At each end of its swing, a pneumatic rotary unit brings a piston to rest on this piece, which also holds an M20 × 1.5 hydraulic absorber: 46 mm of the absorber's body lies inside and 18 mm stands out toward the piston, which has a pocket 21 mm across and 19 mm deep to take it. Measured from the cover's sealing face, the stop face stands 1.9 mm into the cylinder; going outward, the cover has a 24 mm bore with an O-ring groove (26.3 mm floor, 1.5 mm cord) from 4 to 6 mm, and an M27 × 1.5 thread from 13 to 26 mm. It has to shift by 0.84 mm either way and be locked by a 6 mm nut, with 8 bar in the cylinder, 2,011 N on the stop face and about 2.5 kN through the absorber; 400 a year.

With an M20 thread inside and a 24 mm bore outside, the wall is only 2 mm, and 1.4 mm at the stop face, so I turn the sleeve from heat-treated 42CrMo4 and blacken it. The far end stays closed by an 8 mm floor. The absorber's tail seats on it, so its thread doesn't carry the blows, and no air can leak out along that thread.

The plain nose is 23.92 mm across and starts with a 20 degree cone 1.6 mm long. Its tip is 22.8 mm, smaller than the fitted O-ring's 23.3 mm opening, so the ring isn't cut on entry. The piston meets only the outer 0.9 mm of the stop face, round its pocket: 2,011 N on 60 mm² is 33 MPa, which is little for this steel.

The outer thread runs from 17.5 to 37 mm behind the stop face. About 10 mm of it engages the cover, and beyond the lock nut 3 mm is left for adjustment. Two flats, 19 mm apart, are milled on the solid floor end for a spanner. The whole sleeve is 54 mm long.

The model, in FreeCAD:

```python
"""Stop sleeve. The stop face is at z = 0 and the floor end at z = -54; the cover's sealing face lies at z = -1.9."""

import FreeCAD as App
import Part
from FreeCAD import Vector
from math import radians, tan

BOTH = (1, -1)
DOWN = Vector(0, 0, -1)
LEAD = 0.5  # chamfer at the floor end

STOP_THREAD = 27
STOP_PITCH = 1.5
STOP_BORE_D = 24
STOP_L = 54
STOP_FLATS = 19
STOP_FLATS_L = 6
STOP_R, STOP_LEAD = STOP_BORE_D / 2 - 0.04, 1.6  # the sleeve enters its ring by a 20 degree cone
STOP_PROFILE = [(STOP_R - STOP_LEAD * tan(radians(20)), 0), (STOP_R, -STOP_LEAD), (STOP_R, -16), (STOP_THREAD / 2, -17.5), (STOP_THREAD / 2, -37), (STOP_R, -38.5),
                (STOP_R, LEAD - STOP_L), (STOP_R - LEAD, -STOP_L)]
ABSORBER_D = 20
ABSORBER_IN = 46
ABSORBER_TAIL = 6


def turned(profile):
    """A turned piece, from its outside as (radius, z)."""
    points = [(0, profile[0][1]), *profile, (0, profile[-1][1])]
    corners = [Vector(0, r, z) for r, z in points]
    face = Part.Face(Part.makePolygon(corners + corners[:1]))
    return face.revolve(Vector(0, 0, 0), Vector(0, 0, 1), 360)


part = turned(STOP_PROFILE)
for s in BOTH:
    corner = Vector(-STOP_THREAD / 2, s * STOP_FLATS - STOP_FLATS / 2, -STOP_L - STOP_FLATS_L)
    part = part.cut(Part.makeBox(STOP_THREAD, STOP_FLATS, 2 * STOP_FLATS_L, corner))

for d, depth in [(ABSORBER_D - STOP_PITCH, ABSORBER_IN), (ABSORBER_D, ABSORBER_IN - ABSORBER_TAIL + 2.5)]:
    part = part.cut(Part.makeCylinder(d / 2, depth, Vector(0, 0, 0), DOWN))

result = part
Part.show(result)
```
